This part keeps a boat's battery from sliding on its plywood tray; one sits at each end, so 80 are needed a year. The battery is 210 mm wide, 440 long and weighs 21.5 kg. It is lowered in from above and strapped down. Measured from the battery's end face, the tray runs on for 17 mm, and it is 254 mm wide; a strap crosses the battery's sides from 87.5 mm inward. Waves can push the battery any way at 3 g, about 630 N, in a bilge that may be wet.

The straps hold the battery down, so the chock needs to stop sliding only. A low U does it in both directions: a bar across the end and a leg along each side. I cut it by laser from 8 mm plywood, varnish it and bond it to the tray, wood to wood.

The bar is 16.7 mm wide and the legs 21.7 mm, which uses the tray out to its edges. The legs reach 50 mm along the battery and end 37.5 mm short of the strap. The gap to the battery is 0.3 mm on each face, enough to lower it in without letting it work.

Endways, 630 N on an edge of 210 x 8 mm is 0.4 MPa. Sideways, one leg of each chock shares it: 315 / (50 x 8) = 0.8 MPa.

The model, in FreeCAD:

```python
"""Battery chock."""

import FreeCAD as App
import Part
from FreeCAD import Vector

PLY = 8
BATTERY = (210, 440, 220)

width = BATTERY[0] + 44
chock = Part.makeBox(width, 67, PLY, Vector(-width / 2, -16.5 - 67 / 2, 0))
corners = [e for e in chock.Edges if e.BoundBox.ZLength > PLY / 2]
chock = chock.makeFillet(10, corners)

opening = BATTERY[0] + 0.6
notch = Part.makeBox(opening, 100, PLY + 2, Vector(-opening / 2, 0.3 - 100, -1))

result = chock.cut(notch)
Part.show(result)
```
